Three flat bands of wires leave a robot's wrist along its bend axis and must reach the forearm while the wrist swings 235 degrees. They survive bending, not twisting, so they are to lie in a coil like a clock's spring. This part turns with the wrist and holds the coil's inner end.

Datum: the bend axis; heights from the wrist's middle.
- Wrist: a boss at height 23.5, with an M3 insert at (4.3, 0) and a 3 mm peg hole at (4.3, 5.8). The bands arrive there from the side.
- Fixed axle: 19 mm bore, from 35 to 56; screw heads round it reach 58.2.
- Forearm pocket: radius 35.5, cover at 79.8.
- Bands: 2 mm thick, 18 mm wide together; set bends no tighter than 7 mm.
- A 6 mm pin passes at radius 35.5, 65.5 degrees round, when the axis is set to zero.
- 300 a year.

The bands must come through a 19 mm bore and then turn onto a coil without twisting. So the spool is a tube that passes the axle, with a disc and a drum on its outer end.

The tube is 18.2 mm outside and 14.6 inside, 0.4 mm clear of the axle all round. Its foot is open on one side for the bands, and a screw and a peg in one piece with it hold it from turning on the boss. The disc begins at height 58.7, half a millimetre above the screw heads, and reaches radius 34.5.

Above it the bands bend round a 12 mm post, which sets their 7 mm radius, and leave through a 1.8 mm slit in the 34 mm drum. The slit is slightly narrower than the bands, so it grips them. Sintering can vary by 0.3 mm, more than this 0.2 mm of squeeze, so each slit is tried from its open end with a round 1.9 mm pin, and the spool is used only if the pin won't go in. A flat strip would jam in the slit's curve even where the bands are loose. A notch in the rim clears the zero pin.

One need is missed as drawn. In the tube the bands run along the axis, in the coil they stand on edge round it, and a flat band gets from one to the other only by a quarter twist, a sharp fold or a bend on edge. Between its 7 mm bend out of the tube and the post, a band on the axis has just 1.6 mm left for that. Before the spool is made, the bands must be changed: I ask their designer to part the wires over the last 35 mm before the slit, where each then bends by itself. From the start of its first bend to the slit such a band runs 20 mm (11 + 1.6 + 7.2), so the parting begins well down the tube. Tube and slit turn together, and the loose wires between them lie still.

The foot's opening, the slit and the notch all run out along the axis, so a plain two-part mould would do once the walls had draft. At 300 a year I still do without a mould: I sinter it in PA12 and tumble it smooth.

CAD program (CadQuery, mm):

```python
"""Lead spool. Turns with the wrist. It takes the bands through the stub axle without twist, and round a post onto its drum; its slit grips them."""

import math
import cadquery as cq

CLEAR = {3: 3.4}


def polar(r, angle):
    return (r * math.cos(math.radians(angle)), r * math.sin(math.radians(angle)))


def level(y):
    """A sketch plane at that height on the spool's axis, with u along x and v along z; a negative extrusion goes up."""
    return cq.Workplane("XZ", origin=(0, y, 0))


FORE_RIM = 79
BELT_SLOPE = 15.5
BEND_ZERO, BEND_ZERO_D = polar(35.5, BELT_SLOPE), 6       # the bend axis is at zero when a pin goes from the forearm's pocket into the wrist
EAR_BOSS = 43
EAR_INSIDE = 24
BEARING = (25, 37, 7)
GUIDE_GAP = 0.5
SPOOL_TURN = 50
SPOOL_FOOT = EAR_INSIDE - GUIDE_GAP
SPOOL_SCREW = (4.3, 0)
SPOOL_PEG = (4.3, 5.8)
PEG_D = 2.6
BAND = 2
BAND_BEND_R = 7
BAND_SLIT = 1.8
SPOOL_TUBE, SPOOL_FLOOR, SPOOL_RADII, SPOOL_TOP = (7.3, 9.1), (58.7, 60.2), (15, 17, 34.5), FORE_RIM - 0.5
SPOOL_POST = (11.1, 0)

(bore, tube), (under, floor), (inside, drum, rim), post = SPOOL_TUBE, SPOOL_FLOOR, SPOOL_RADII, 2 * BAND_BEND_R - BAND

spool = (
    cq.Workplane("XY")
    .moveTo(0, SPOOL_FOOT)
    .lineTo(tube - 0.5, SPOOL_FOOT)
    .lineTo(tube, SPOOL_FOOT + 0.5)
    .lineTo(tube, under)
    .lineTo(rim, under)
    .lineTo(rim, floor)
    .lineTo(drum, floor)
    .lineTo(drum, SPOOL_TOP)
    .lineTo(inside, SPOOL_TOP)
    .lineTo(inside, floor)
    .lineTo(bore + 1, floor)
    .tangentArcPoint((bore, floor - 1), relative=False)
    .lineTo(bore, SPOOL_FOOT + 2)
    .lineTo(0, SPOOL_FOOT + 2)
    .close()
    .revolve(360, (0, 0, 0), (0, 1, 0))
)

# the open side of the tube
opening = (
    cq.Workplane("XY")
    .box(tube + 2.2, EAR_BOSS - BEARING[2] - 1 - SPOOL_FOOT, 2 * (tube + 1), centered=False)
    .translate((-tube - 1, SPOOL_FOOT, -tube - 1))
)
spool = spool.cut(opening)

# the peg
spool = spool.union(level(SPOOL_FOOT - 3).center(*SPOOL_PEG).circle(PEG_D / 2).extrude(-3))

# the slit round the post
slit_r = post / 2 + BAND_SLIT
slit = (
    level(floor)
    .center(*SPOOL_POST)
    .moveTo(-slit_r, 0)
    .threePointArc((0, -slit_r), (slit_r, 0))
    .close()
    .extrude(floor - SPOOL_TOP)
)
spool = spool.cut(slit)

# the post, hollowed where the bands come out of the tube
band_post = (
    level(floor)
    .center(*SPOOL_POST)
    .circle(post / 2)
    .extrude(floor - SPOOL_TOP)
    .cut(level(floor).circle(bore + 2.5).extrude(floor - SPOOL_TOP))
)
spool = spool.union(band_post)

# screw hole
spool = spool.cut(level(SPOOL_FOOT).center(*SPOOL_SCREW).circle(CLEAR[3] / 2).extrude(-2))

# notch for the zero pin
notch = (
    level(under)
    .center(*BEND_ZERO)
    .circle((BEND_ZERO_D + 2) / 2)
    .extrude(under - floor)
    .rotate((0, 0, 0), (0, 1, 0), -SPOOL_TURN)
)
spool = spool.cut(notch)

result = spool
```
